- Seals one side of a piston in a 12 mm bore and also stops the piston softly at the end of its stroke. Two per cylinder, 3,000 a year.
- Datum: the piston's flange, 11.6 mm across, on which the seal sits.
- It is held on a neck 4.5 mm across and 2.2 mm long. A clamping face at least 5.5 mm wide closes on it there; on one side this is a nut, 6.4 mm over its corners and 2.4 mm high.
- At the end of the stroke it meets a flat aluminium ring, 7.4 to 11.3 mm across, 2.9 mm from the datum.
- Blow: up to 0.07 J, with 68 N of thrust behind it at 6 bar and 113 N at 10 bar. Nothing but the stopping surface may touch the end.
- Air of 1.5 to 10 bar must get the piston moving again from that end.
- Unoiled air, greased once.

One moulding in polyurethane of 93 Shore A does both jobs, since the material is tough enough to be hit and soft enough to seal. The lip is 12.3 mm across when free and about 0.5 mm thick, so it bends into the bore and air presses it outward.

The buffer is a ring, 7.4 to 9.8 mm across, that clears the nut and lands fully on the end face. Its top is 2.9 mm high and the fitted lip about 1.6 mm, so it can give 1.3 mm before the lip is touched. Under the full blow I estimate 1 mm at 6 bar and, taking the buffer as a plain spring, 1.2 mm at 10 bar, which leaves under 0.1 mm; both are still to be tested. Four gaps, 1 mm wide and 0.8 mm deep, let air through to the lip while the buffer lies on the end. They leave about 28 mm² of contact, or 2.5 MPa under 68 N and 4.1 MPa under 113 N.

The hub's bore is 4.4 mm and its height 2.4 mm, so it is stretched on the neck and pinched. The mould parts at the lip's end face, which keeps flash off the sealing edge.

CAD program (FreeCAD, mm):

```python
"""Piston seal and buffer. A cup seal whose raised ring is the buffer at the end of the stroke."""

import FreeCAD as App
import Part
from FreeCAD import Vector

EDGE = 0.2
NECK_D = 4.5
NECK_L = 2.2
SEAL_H = 2.9  # to the top of its buffer, which gives 1 mm under 0.07 J and the thrust of 6 bar
SEAL_HEEL_D, SEAL_BASE_D, SEAL_BASE_H = 11.3, 11.6, 0.5
SEAL_LIP_D, SEAL_EDGE_H = 12.3, 1.2  # the sealing edge: the lip bends into the bore, and the air presses it out
SEAL_LIP_H = 1.4  # 1.6 in the bore, so 1.3 behind the buffer
SEAL_LIP_T = 0.4
SEAL_ROOT_D, SEAL_ROOT_H = 10.7, 0.8
SEAL_BORE, SEAL_HUB_H = NECK_D - 0.1, NECK_L + 0.2  # the hub is stretched on its neck and pinched
BUFFER_D, BUFFER_BORE = 9.8, 7.4  # its top, all of which lands on the aluminium ring
BUFFER_GAPS, BUFFER_GAP_W, BUFFER_GAP_DEPTH = 4, 1, 0.8  # they let the air reach the lip while the buffer lies on the end


def half_section(*points):
    """A closed (radius, height) outline, to be revolved about z."""
    corners = [Vector(r, 0, z) for r, z in points]
    return Part.Face(Part.makePolygon(corners + corners[:1]))


def seal_back():
    """The piston seal's outside, from its heel over the sealing edge to the end of its lip."""
    return [(SEAL_HEEL_D / 2, 0), (SEAL_BASE_D / 2, SEAL_BASE_H), (SEAL_LIP_D / 2, SEAL_EDGE_H), (SEAL_LIP_D / 2 - EDGE / 2, SEAL_LIP_H)]


outer, inner = BUFFER_D / 2, BUFFER_BORE / 2
seal = half_section((SEAL_BORE / 2, 0), *seal_back(), (SEAL_LIP_D / 2 - SEAL_LIP_T, SEAL_LIP_H), (SEAL_ROOT_D / 2, SEAL_ROOT_H),
                    (outer + EDGE / 2, SEAL_ROOT_H), (outer, SEAL_H), (inner, SEAL_H), (inner - EDGE, SEAL_HUB_H),
                    (SEAL_BORE / 2, SEAL_HUB_H)).revolve(Vector(0, 0, 0), Vector(0, 0, 1), 360)

gap_l = 2 * (outer - inner)
gap = Part.makeBox(gap_l, BUFFER_GAP_W, BUFFER_GAP_DEPTH,
                   Vector((outer + inner) / 2 - gap_l / 2, -BUFFER_GAP_W / 2, SEAL_H - BUFFER_GAP_DEPTH))
for i in range(BUFFER_GAPS):
    seal = seal.cut(gap.rotated(Vector(0, 0, 0), Vector(0, 0, 1), i * 360 / BUFFER_GAPS))

result = seal.removeSplitter()
Part.show(result)
```
